This plate joins a welding machine's table to its column. Datum: table axis, x right, y to the rear. Its upper side is 600 mm above the floor.

- Spindle housing at the origin: 131.85 mm pilot, 186 mm flange, six M10 on a 162 circle.
- Column foot, 220 x 150, centred on y = 410: M10 at x = ±90, y = 355, 410 and 465; 8 mm dowels at (±90, 382).
- Brush post: M8 at (±14, 122).
- Cable grommets for 50 mm holes in 14 mm plate, at y = 231 and 388.
- M4 earth screw from below at (85, 300).

Underneath, a welded frame covers x = ±180, y = -170 to 466. The housing presses down with 4.4 kN. The column pulls up with 1,560 N acting on the table axis. Housing and column must stand in one plane. 150 a year.

Everything that decides whether the tip meets the table sits on this plate, so stiffness and one true plane come first. I use 15 mm S235, laser-cut to 405 x 670 mm and welded to the frame.

Welding pulls the plate out of flat. Both seats are therefore milled 1 mm deep afterwards, in one set-up with the 132 mm bore. The column's seat runs out over the rear edge, so the cutter can leave freely. A spot face at y = 231 brings that grommet's edge to the same 14 mm.

The plate bends most at the column's front bolts: 1,560 N × 355 mm over 385 × 14² / 6 = 12,600 mm³ is 44 MPa, even without help from the frame. Stiffness does need the frame. Alone, the plate would tilt the column by 1,560 × 355² / (2 × 210,000 × 88,000) = 5.3 mrad and carry the tip, 330 mm above the plate, 1.8 mm off the table axis. The frame's two side rails, 50 x 50 x 5 mm angles welded along the underside, raise the 88,000 mm⁴ to about 680,000 and leave 0.2 mm. The M10 and M8 holes are tapped right through, so no nuts are needed inside. The two at y = 465 come out on the frame's rear rail and its weld: they must be drilled and tapped before the plate is welded on, and that seam must stop 10 mm short of them on each side. The dowel holes are reamed together with the foot's, after alignment.

The model, in build123d:

```python
"""Top plate."""

import math
from functools import cache
from build123d import *

Z = Vector(0, 0, 1)
PITCH = {3: 0.5, 4: 0.7, 5: 0.8, 6: 1, 8: 1.25, 10: 1.5, 12: 1.75, 16: 2}  # ISO 261 coarse threads
DOWEL_PRESS = 0.03  # a pressed dowel's hole is reamed this much under
LEAD_IN = 0.5
TOP_T = 15
TOP_W = 405
TOP_Y = (-185, 485)
TOP_SEAT, SEAT_MARGIN = 1, 6  # the seats of spindle housing and column are milled in one plane
WAY_D = 50
HOUSING_D = 132
HOUSING_FLANGE_D = 186
HOUSING_PCD = 162
TOP_EARTH_AT = (85, 300)
TERMINAL_Y = 205
BRUSH_POST_SCREWS = [(-14, 122), (14, 122)]
LUG_BARREL = (26, 28)
DUCT_HOLE_Y = TERMINAL_Y + LUG_BARREL[0]
COLUMN = 120
COLUMN_Y = 410
COLUMN_FOOT = (220, 150, 16)
COLUMN_BOLTS = [(x, y) for x in (-90, 90) for y in (-55, 0, 55)]
COLUMN_DOWELS = [(-90, -28), (90, -28)]
COLUMN_WAY_Y = -22


def circle(d, count, phase=0):
    turns = [math.radians(phase + k * 360 / count) for k in range(count)]
    return [(d / 2 * math.cos(a), d / 2 * math.sin(a)) for a in turns]


def level(points, z, about=(0, 0)):
    return [(about[0] + x, about[1] + y, z) for x, y in points]


def span(size):
    return size if isinstance(size, tuple) else (-size / 2, size / 2)


def block(x, y, z, r=0, mode=Mode.ADD):
    """A box; each size is (from, to) or a centred width. r rounds its upright edges."""
    (x0, x1), (y0, y1), (z0, z1) = span(x), span(y), span(z)
    with BuildSketch(Plane.XY.offset(z0)) as outline:
        with Locations(((x0 + x1) / 2, (y0 + y1) / 2)):
            RectangleRounded(x1 - x0, y1 - y0, r) if r else Rectangle(x1 - x0, y1 - y0)
    extrude(outline.sketch, z1 - z0, dir=Z, mode=mode)


def sink(points, into, profile):
    """Cuts a round hole of (radius, depth) points at each place."""
    with BuildSketch(Plane.XZ) as section:
        Polygon((0, profile[0][1]), *profile, *([(0, profile[-1][1])] if profile[-1][0] else []), align=None)
    cutter = revolve(section.sketch, Axis.Z, mode=Mode.PRIVATE)
    with Locations(*[Plane(p, z_dir=into) for p in points]):
        add(cutter, mode=Mode.SUBTRACT)


def drill_point(d, depth):
    return [(0, depth + d / 2 / math.tan(math.radians(59)))]


def drill(points, into, d, depth, blind=False, cbore=None, csink=0):
    mouth = [(cbore[0] / 2, 0), (cbore[0] / 2, cbore[1]), (d / 2, cbore[1])] if cbore else [(csink / 2, 0), (d / 2, (csink - d) / 2)] if csink else [(d / 2, 0)]
    sink(points, into, mouth + [(d / 2, depth)] + (drill_point(d, depth) if blind else []))


def tap(points, into, d, depth, blind=True, pitch=0):
    """A tapped hole; a blind one is drilled three pitches deeper than its thread."""
    pitch = pitch or PITCH[d]
    core, floor = d - pitch, depth + 3 * pitch
    sink(points, into, [(d / 2, 0), (d / 2, depth)] + ([(core / 2, depth), (core / 2, floor)] + drill_point(core, floor) if blind else []))


def ream(points, into, d, depth, blind=False):
    """A reamed hole with a lead-in."""
    sink(points, into, [(d / 2 + LEAD_IN, 0), (d / 2, LEAD_IN), (d / 2, depth)] + (drill_point(d, depth) if blind else []))


def seat(points, into, d, depth):
    """A bored seat with a lead-in, flat at the bottom or right through."""
    sink(points, into, [(d / 2 + LEAD_IN, 0), (d / 2, LEAD_IN), (d / 2, depth)])


def spot_face(points, into, d, depth):
    sink(points, into, [(d / 2, 0), (d / 2, depth)])


WAYS_Y = (DUCT_HOLE_Y, COLUMN_Y + COLUMN_WAY_Y)


@cache
def make_top_plate():
    face = TOP_T - TOP_SEAT
    with BuildPart() as top:
        block(TOP_W, TOP_Y, (0, TOP_T), 4)
        block(COLUMN_FOOT[0] + 2 * SEAT_MARGIN, (COLUMN_Y - COLUMN_FOOT[1] / 2 - SEAT_MARGIN, TOP_Y[1] + COLUMN), (face, TOP_T), 10.5, Mode.SUBTRACT)
        spot_face([(0, 0, TOP_T)], -Z, HOUSING_FLANGE_D + 2, TOP_SEAT)
        seat([(0, 0, face)], -Z, HOUSING_D, face)
        spot_face([(0, DUCT_HOLE_Y, TOP_T)], -Z, WAY_D + 8, TOP_SEAT)
        drill([(0, y, face) for y in WAYS_Y], -Z, WAY_D, face)
        tap(level(circle(HOUSING_PCD, 6), face) + level(COLUMN_BOLTS, face, (0, COLUMN_Y)), -Z, 10, face, blind=False)
        tap(level(BRUSH_POST_SCREWS, TOP_T), -Z, 8, TOP_T, blind=False)
        tap([(*TOP_EARTH_AT, 0)], Z, 4, 7)
        ream(level(COLUMN_DOWELS, face, (0, COLUMN_Y)), -Z, 8 - DOWEL_PRESS, face)
    return top.part


result = make_top_plate()
```
